- The hand lever that frees a yacht's wheel from its autopilot by turning an eccentric through 180°.
- Datum: the axis of the eccentric's journal, on the arm's face; x runs to the eccentric's pin.
- Eccentric: a boss 8.4 mm across and 4 high at x 4.5, sockets of 5 mm at (−1.3, ±5.9), and a pilot hole for a 2.9 mm screw at x −3.8.
- The arm's face has an arc groove at radius 12.9, 3.2 wide and 3 deep, spanning 197° between its end centres, symmetrical about the arm's tip. It must give both stops. With the belt slack, x points 15° clockwise of the tip; tightening is clockwise.
- A cone 48 mm across turns 78 mm away, opposite the tip. Keep 25 mm from it.
- Turning takes about 1.7 N m about the pin, and must ask no more than 60 N of the hand; a hand may give 100 N.
- Sun, salt water, cold hands. 5,000 a year.

The lever reaches 52 mm from the axis, with the grip's middle 38.5 mm out and 42 from the pin, so 40 N turns it. The arm stands 145° from the pin's direction, so it swings round the tip and never comes nearer than 29 mm to the cone.

With 100 N at the grip, the 13 × 3.6 mm section beside the hub sees about 23 MPa. Glass-filled nylon takes that and moulds in one shot.

Two hollow dogs, 4.7 mm across, carry the torque into the sockets: 3,850 / 11.8 = 326 N each, or 26 MPa in shear. The screw only holds the lever on. A lug runs in the arc groove. At 20° long it leaves just 180° of swing, and it takes about 300 N when the hand pushes on at the end.

The grip is 25 × 11 mm and rises to 11 mm, enough for cold fingers. It is hollow, with 2.4 mm walls, so it doesn't sink. Only the hub touches the arm; the rest is lifted by 0.4 mm.

The model, in FreeCAD:

```python
"""Clutch lever."""

import math
import FreeCAD as App
import Part
from FreeCAD import Vector

BUSH_D = 29
THROW = 4.5
PAST_CENTRE = 15
CLUTCH_SWING = 180
BUSH_SCREW_X, PIN_BOSS_D, DOG_AT, DOG_D, DOG_L = -3.8, 8.4, (-1.3, 5.9), 5, 3
LEVER_D, LEVER_T, LEVER_L, LEVER_W, LEVER_LIFT, LEVER_FLOOR = 31, 4, 52, 13, 0.4, 1.5
GRIP_ANGLE, GRIP_L, GRIP_W, GRIP_H, GRIP_WALL = 145, 25, 11, 11, 2.4  # the angle counts from the throw
GRIP_R = LEVER_L - (LEVER_W - GRIP_W + GRIP_L) / 2
STOP_R = 12.9
STOP_DEEP = 3
LUG_W = 2.4
LUG_ARC = 20
DRAFT = 1
SCREW_CLEAR = 3.2
RUN_PLAY = 0.3


def lean(length, angle=DRAFT):
    """How far a drafted wall moves over this length."""
    return length * math.tan(math.radians(angle))


def polar(r, angle, z=0.0):
    return Vector(r * math.cos(math.radians(angle)), r * math.sin(math.radians(angle)), z)


def peg(x, y, d, start, end, draft=0.0):
    """A round boss or core pin, d across at its start and tapering toward its end."""
    base = Vector(x, y, start)
    axis = Vector(0, 0, 1 if end > start else -1)
    length = abs(end - start)
    if draft:
        return Part.makeCone(d / 2, d / 2 - lean(length, draft), length, base, axis)
    return Part.makeCylinder(d / 2, length, base, axis)


def wire(*curves):
    return Part.Wire([curve.toShape() for curve in curves])


def arc_slot(r, middle, arc, width, z=0.0):
    """A round-ended slot along an arc about the origin."""
    start, end = middle - arc / 2, middle + arc / 2
    inner, outer = r - width / 2, r + width / 2
    a, b = polar(outer, start, z), polar(outer, end, z)
    c, d = polar(inner, end, z), polar(inner, start, z)
    return wire(
        Part.Arc(a, polar(outer, middle, z), b),
        Part.Arc(b, polar(r, end, z) + polar(width / 2, end + 90), c),
        Part.Arc(c, polar(inner, middle, z), d),
        Part.Arc(d, polar(r, start, z) + polar(width / 2, start - 90), a),
    )


def grip_slot(length, width, z):
    """A round-ended slot along X, centred on the grip."""
    r = width / 2
    x1, x2 = GRIP_R - length / 2 + r, GRIP_R + length / 2 - r
    a, b = Vector(x1, -r, z), Vector(x2, -r, z)
    c, d = Vector(x2, r, z), Vector(x1, r, z)
    return wire(
        Part.LineSegment(a, b),
        Part.Arc(b, Vector(x2 + r, 0, z), c),
        Part.LineSegment(c, d),
        Part.Arc(d, Vector(x1 - r, 0, z), a),
    )


def lever_plan(inset, z):
    """The hub and the arm along X, with rounded inner corners between them."""
    hub, arm, neck = LEVER_D / 2 - inset, LEVER_W / 2 - inset, LEVER_W / 2 + inset
    tip = LEVER_L - LEVER_W / 2
    reach = (LEVER_D + LEVER_W) / 2
    neck_x, neck_y = math.sqrt(reach**2 - LEVER_W**2), LEVER_W
    hub_x, hub_y = neck_x * hub / reach, neck_y * hub / reach
    toward = Vector(-neck_x / reach, -neck_y / reach - 1, 0)
    toward.normalize()
    mid_x, mid_y = neck_x + neck * toward.x, neck_y + neck * toward.y
    return wire(
        Part.LineSegment(Vector(neck_x, -arm, z), Vector(tip, -arm, z)),
        Part.Arc(Vector(tip, -arm, z), Vector(tip + arm, 0, z), Vector(tip, arm, z)),
        Part.LineSegment(Vector(tip, arm, z), Vector(neck_x, arm, z)),
        Part.Arc(Vector(neck_x, arm, z), Vector(mid_x, mid_y, z), Vector(hub_x, hub_y, z)),
        Part.Arc(Vector(hub_x, hub_y, z), Vector(-hub, 0, z), Vector(hub_x, -hub_y, z)),
        Part.Arc(Vector(hub_x, -hub_y, z), Vector(mid_x, -mid_y, z), Vector(neck_x, -arm, z)),
    )


def round_top(shape, z, radius):
    """Fillet all edges that lie at height z."""
    return shape.makeFillet(radius, [e for e in shape.Edges if e.BoundBox.ZMin > z - 0.01])


# the arm is drawn along X, then turned to its angle
inset = lean(LEVER_T - LEVER_LIFT, 2 * DRAFT)
lever = Part.makeLoft([lever_plan(0, LEVER_LIFT), lever_plan(inset, LEVER_T)], True, True)
lever = round_top(lever, LEVER_T, 0.8)
lever = lever.fuse(peg(0, 0, BUSH_D + 0.6, 0, LEVER_LIFT))  # only the hub bears on the eye

inset = lean(GRIP_H - LEVER_T, 2 * DRAFT)
grip = Part.makeLoft([
    grip_slot(GRIP_L, GRIP_W, LEVER_T),
    grip_slot(GRIP_L - 2 * inset, GRIP_W - 2 * inset, GRIP_H),
], True, True)
lever = lever.fuse(round_top(grip, GRIP_H, 2))

inset = GRIP_WALL + lean(GRIP_H - LEVER_LIFT - GRIP_WALL)
hollow = Part.makeLoft([
    grip_slot(GRIP_L - 2 * GRIP_WALL, GRIP_W - 2 * GRIP_WALL, LEVER_LIFT),
    grip_slot(GRIP_L - 2 * inset, GRIP_W - 2 * inset, GRIP_H - GRIP_WALL),
], True, True)
lever = lever.cut(hollow).removeSplitter()
lever = lever.rotated(Vector(0, 0, 0), Vector(0, 0, 1), GRIP_ANGLE)

lug_at = CLUTCH_SWING / 2 + PAST_CENTRE
lug_l = STOP_DEEP - 0.4
lug = Part.makeLoft([
    arc_slot(STOP_R, lug_at, LUG_ARC, LUG_W),
    arc_slot(STOP_R, lug_at, LUG_ARC, LUG_W - 2 * lean(lug_l), -lug_l),
], True, True)

dogs = [peg(DOG_AT[0], y, DOG_D - RUN_PLAY, 0, -DOG_L, DRAFT) for y in (DOG_AT[1], -DOG_AT[1])]
lever = lever.multiFuse([lug] + dogs).removeSplitter()

holes = [peg(DOG_AT[0], y, DOG_D / 2, -DOG_L, 1, DRAFT) for y in (DOG_AT[1], -DOG_AT[1])]
holes.append(peg(THROW, 0, PIN_BOSS_D + RUN_PLAY, 0, LEVER_T, DRAFT))
holes.append(peg(BUSH_SCREW_X, 0, SCREW_CLEAR, LEVER_T, 0))
holes.append(peg(BUSH_SCREW_X, 0, 6.1, LEVER_T, LEVER_FLOOR, DRAFT))
for hole in holes:
    lever = lever.cut(hole)

result = lever.removeSplitter()
Part.show(result)
```
